Between a ball nut's bracket and the carriage above it there is a nominal 1 mm gap, which varies by up to 0.1 mm either way from machine to machine. The part that fills it sets the nut to the height of its screw, and keeps the nut's flange, which is as high as the bracket, off the carriage. The bracket's top is 46 mm long and 43 mm wide. From its flange end, M5 screws pass at 22 and 39 mm and 4 mm dowels at 30.5 mm, all 14 mm to either side of the middle; the dowels carry the thrust, and the screws clamp with about 16 kN in all. Grease is present. 300 machines a year each take one.

The fitter measures the gap and picks a thickness, so this has to be a cheap flat piece that can be stocked in steps. It is laser-cut from 304 sheet, nominally 1 mm, in thicknesses from 0.9 to 1.1 mm by 0.05 mm. Stainless needs no coating, which would change the thickness.

At 46 x 41 mm it covers nearly the whole bracket and stays 1 mm inside each long edge. Some 1,760 mm² carry the 16 kN at 9 MPa, so it doesn't creep and the height stays put.

The screw holes are 5.5 mm. The dowel holes are 4.5 mm, well clear of the 4 mm pins: the dowels should locate the carriage on the bracket directly, and the shim must not fight them. Corners have a 2 mm radius for handling.

CAD program (build123d, mm):

```python
"""Bracket shim."""

import math
from build123d import *

CLEAR = {2.5: 2.9, 3: 3.4, 4: 4.5, 5: 5.5, 6: 6.6}


def grid(xs, ys):
    return [(x, y) for x in xs for y in ys]


def both(v):
    return (-v, v)


BRACKET_L = 46
BRACKET_W = 43
BRACKET_SCREWS = grid((-22, -39), both(14))  # from the flange face
BRACKET_DOWELS = grid((-30.5,), both(14))
SHIM_T = 1  # on the bracket; picked from 0.9 to 1.1 in steps of 0.05 to bring the nut to the screw's height


def rounded(corners):
    """A closed outline through corners (u, v) or (u, v, radius), as (start, end, centre or None, turn) for each line and arc."""
    bends = []
    for before, here, after in zip(corners[-1:] + corners[:-1], corners, corners[1:] + corners[:1]):
        at, radius = Vector(*here[:2]), here[2] if len(here) > 2 else 0
        back, on = (Vector(*before[:2]) - at).normalized(), (Vector(*after[:2]) - at).normalized()
        half = math.radians(back.get_angle(on)) / 2
        leg = radius / math.tan(half)
        centre = at + (back + on).normalized() * (radius / math.sin(half)) if radius else None
        bends.append((at + back * leg, at + on * leg, centre, 1 if on.cross(back).Z > 0 else -1))
    path = []
    for bend, following in zip(bends, bends[1:] + bends[:1]):
        if bend[2] is not None:
            path.append(bend)
        if (following[0] - bend[1]).length > 1e-6:
            path.append((bend[1], following[0], None, 0))
    return path


def outline(corners, plane=Plane.XY):
    with BuildSketch(plane) as sketch:
        with BuildLine():
            for start, end, centre, _ in rounded(corners):
                if centre is None:
                    Line(start, end)
                else:
                    ThreePointArc(start, centre + ((start + end) / 2 - centre).normalized() * (start - centre).length, end)
        make_face()
    return sketch.sketch


def oblong(length, width, radius=0, at=(0, 0)):
    return [(at[0] + u * length / 2, at[1] + v * width / 2, radius) for u, v in ((1, -1), (1, 1), (-1, 1), (-1, -1))]


with BuildPart() as shim:
    extrude(outline(oblong(BRACKET_L, BRACKET_W - 2, 2, (-BRACKET_L / 2, 0))), SHIM_T, dir=(0, 0, 1))
    with Locations(*BRACKET_SCREWS):
        Hole(CLEAR[5] / 2)
    with Locations(*BRACKET_DOWELS):
        Hole(CLEAR[4] / 2)

result = shim.part
```
